Ten arc magnets, 54 mm long, 31 degrees wide and 41.5 mm in inner radius, ride on this part of a hollow motor rotor, which returns their flux and passes 50 N m forward at up to 1,450 rpm. From its front face, the magnets lie from 12.5 to 66.5 mm, with spacers between them on 2.4 mm pegs, 1.7 mm long and 40 mm apart; a rear bearing of 85 mm bore lies from 81 to 94 mm; an encoder wheel sits on the end at 97 mm, with four M3 screws on 77 mm from 45 degrees and a 3 mm dowel at 0. A shaft enters 37 mm from the front, 75.05 mm across at its root and 74.75 mm at its end, with two 4 mm dowels on 82 mm at 11.25 and 191.25 degrees; 68 mm stays open, the stator's bore is 92 mm, and 400 are needed a year.

Flux decides the material: low-carbon S355, turned from tube. Half a pole's flux, some 12 mm of arc at about 1 T, needs 7.5 mm of steel to stay near 1.6 T. Behind the shaft the wall is just that, from 83 mm down to the 68 mm bore; over the shaft it is 4 mm, and the shaft's wall makes up the rest.

The magnets lie in a bed between 89 mm collars, with 0.2 mm of room at each end, so they can't creep along. Twenty blind holes, 2.5 mm across and 2 mm deep, take the spacers' pegs. The socket narrows from 75 to 74.7 mm near its floor, so the shaft grips at two short places only.

The rear journal is 85.02 mm, ground in one holding with the socket to keep both ends in line. Two shallow holes in the rear collar help balance the rotor; the whole passes the stator's 92 mm bore.

The model, in CadQuery:

```python
"""Rotor yoke."""

import math
import cadquery as cq

PITCH = {3: 0.5, 4: 0.7, 5: 0.8, 6: 1.0}
TAP_RUN_OUT = 3  # pitches drilled beyond a blind thread
DRILL_POINT = 0.3  # of its diameter
LEAD = 0.5  # lead-in of bores, pilots and holes
BEARING_GRIP = 0.02  # m5; the bearings have C3 clearance for it
DOWEL_PLAY = 0.1  # a dowel (m6) is tight in one piece (H7), has this play in the other, and is shut in at both ends
RELIEF_W, RELIEF_DEPTH = 2, 0.4  # run-out for the grinding wheel
DOWEL_D = 4
DOWEL_ROOM = 1
REAR_BEARING = (85, 110, 13)
LAMINATIONS = 108
LAMINATION_T = 0.5
STACK = LAMINATIONS * LAMINATION_T
POLES = 10
MAGNET_ROOM = 0.2
POLE_ANGLES = [360 / POLES * k for k in range(POLES)]
SPACER_ANGLES = [a + 180 / POLES for a in POLE_ANGLES]
SPACER_PEG_PITCH = 40
SPACER_HOLE = 2.5
SPACER_HOLE_DEPTH = 2
YOKE_D = 83
COLLAR_D = 89
SPIGOT_D = 75
SPIGOT_END_D = 74.7
SPIGOT_SEAT = 7.5
SPIGOT_RAMP = 1
SEAM_GAP = 0.3
DRIVE_PCD = 82
DRIVE_ANGLES = [11.25, 191.25]
DRIVE_DEPTH = 10
SHAFT_BORE = 68
BALANCE_D = 8
YOKE_BALANCE_ANGLES, YOKE_BALANCE_DEPTH = [40, 54], 3
WHEEL_PCD = 77
WHEEL_ANGLES = [45 + 90 * k for k in range(4)]
WHEEL_SIZE = 3
WHEEL_TAP = 7.5
WHEEL_DOWEL_D = 3
WHEEL_DOWEL = 10
AT_YOKE = 33
AT_STACK = 45.5
AT_SEAM = 70
AT_BALANCE = 107
AT_CARRIER = 114
AT_YOKE_END = 130
AT_KEY = AT_STACK + STACK / 2
YOKE_LENGTH, YOKE_JOURNAL, YOKE_BED, YOKE_SOCKET = AT_YOKE_END - AT_YOKE, AT_CARRIER - AT_YOKE, AT_STACK - AT_YOKE, AT_SEAM + SEAM_GAP - AT_YOKE
SPACER_HOLES = [AT_KEY - AT_YOKE + side * SPACER_PEG_PITCH / 2 for side in (-1, 1)]
YOKE_OUTSIDE = [(COLLAR_D, 0, LEAD), (COLLAR_D, YOKE_JOURNAL), (REAR_BEARING[0] + BEARING_GRIP, YOKE_JOURNAL), (REAR_BEARING[0] + BEARING_GRIP, YOKE_LENGTH, 0.8)]
YOKE_INSIDE = [(SPIGOT_D, 0, LEAD), (SPIGOT_D, YOKE_SOCKET - SPIGOT_SEAT - SPIGOT_RAMP), (SPIGOT_END_D, YOKE_SOCKET - SPIGOT_SEAT), (SPIGOT_END_D, YOKE_SOCKET),
               (SHAFT_BORE, YOKE_SOCKET, LEAD), (SHAFT_BORE, YOKE_LENGTH, LEAD)]
YOKE_GROOVES = [(YOKE_D, YOKE_BED - MAGNET_ROOM, STACK + 2 * MAGNET_ROOM), (REAR_BEARING[0] - 2 * RELIEF_DEPTH, YOKE_JOURNAL, RELIEF_W)]


def polar(radius, angle):
    return radius * math.cos(math.radians(angle)), radius * math.sin(math.radians(angle))


def corners(profile, inside=False):
    """The profile as (radius, z) points, with its chamfers cut."""
    points = [cq.Vector(c[0] / 2, c[1]) for c in profile]
    face = cq.Vector(1 if inside else -1, 0)
    ends = [points[0] + face, *points, points[-1] + face]
    out = []
    for before, point, after, corner in zip(ends, points, ends[2:], profile):
        out += [point + (other - point).normalized() * corner[2] for other in (before, after)] if len(corner) > 2 else [point]
    return [(p.x, p.y) for p in out]


def groove(root, z, width, depth=5):
    return (
        cq.Workplane("XZ")
        .moveTo(root / 2, z)
        .rect(depth, width, centered=False)
        .revolve(360, (0, 0), (0, 1))
    )


def on_circle(pcd, angles):
    """Places on a bolt circle."""
    return [polar(pcd / 2, a) for a in angles]


def drilled(d, depth, radius, angle, z):
    """A blind hole from a round face to the axis, that ends in the drill's point."""
    return (
        cq.Workplane("XZ", origin=(0, 0, z))
        .polyline([
            (radius, 0),
            (radius, d / 2),
            (radius - depth, d / 2),
            (radius - depth - DRILL_POINT * d, 0),
        ])
        .close()
        .revolve(360, (0, 0), (1, 0))
        .rotate((0, 0, 0), (0, 0, 1), angle)
    )


yoke = (
    cq.Workplane("XZ")
    .polyline(corners(YOKE_OUTSIDE) + corners(YOKE_INSIDE, True)[::-1])
    .close()
    .revolve(360, (0, 0), (0, 1))
)
for root, z, width in YOKE_GROOVES:
    yoke = yoke.cut(groove(root, z, width))

# the front face is seen from below, where angles run the other way
front = cq.Workplane(cq.Plane(origin=(0, 0, 0), xDir=(1, 0, 0), normal=(0, 0, -1)))
rear = cq.Workplane("XY", origin=(0, 0, YOKE_LENGTH))
drive_d = DOWEL_D + DOWEL_PLAY
yoke = (
    yoke.copyWorkplane(front)
    .pushPoints(on_circle(DRIVE_PCD, [-a for a in DRIVE_ANGLES]))
    .cskHole(drive_d, drive_d + 2 * 0.3, 90, DRIVE_DEPTH)
    .copyWorkplane(rear)
    .pushPoints(on_circle(WHEEL_PCD, WHEEL_ANGLES))
    .hole(WHEEL_SIZE - PITCH[WHEEL_SIZE], WHEEL_TAP + TAP_RUN_OUT * PITCH[WHEEL_SIZE])
    .copyWorkplane(rear)
    .pushPoints(on_circle(WHEEL_PCD, WHEEL_ANGLES))
    .cskHole(WHEEL_SIZE, WHEEL_SIZE + 2 * 0.3, 90, WHEEL_TAP)
    .copyWorkplane(rear)
    .pushPoints(on_circle(WHEEL_PCD, [0]))
    .cskHole(WHEEL_DOWEL_D, WHEEL_DOWEL_D + 2 * 0.3, 90, WHEEL_DOWEL / 2 + DOWEL_ROOM)
)

for a in SPACER_ANGLES:
    for z in SPACER_HOLES:
        yoke = yoke.cut(drilled(SPACER_HOLE, SPACER_HOLE_DEPTH, YOKE_D / 2, a, z))
for a in YOKE_BALANCE_ANGLES:
    yoke = yoke.cut(drilled(BALANCE_D, YOKE_BALANCE_DEPTH, COLLAR_D / 2, a, AT_BALANCE - AT_YOKE))

result = yoke
```
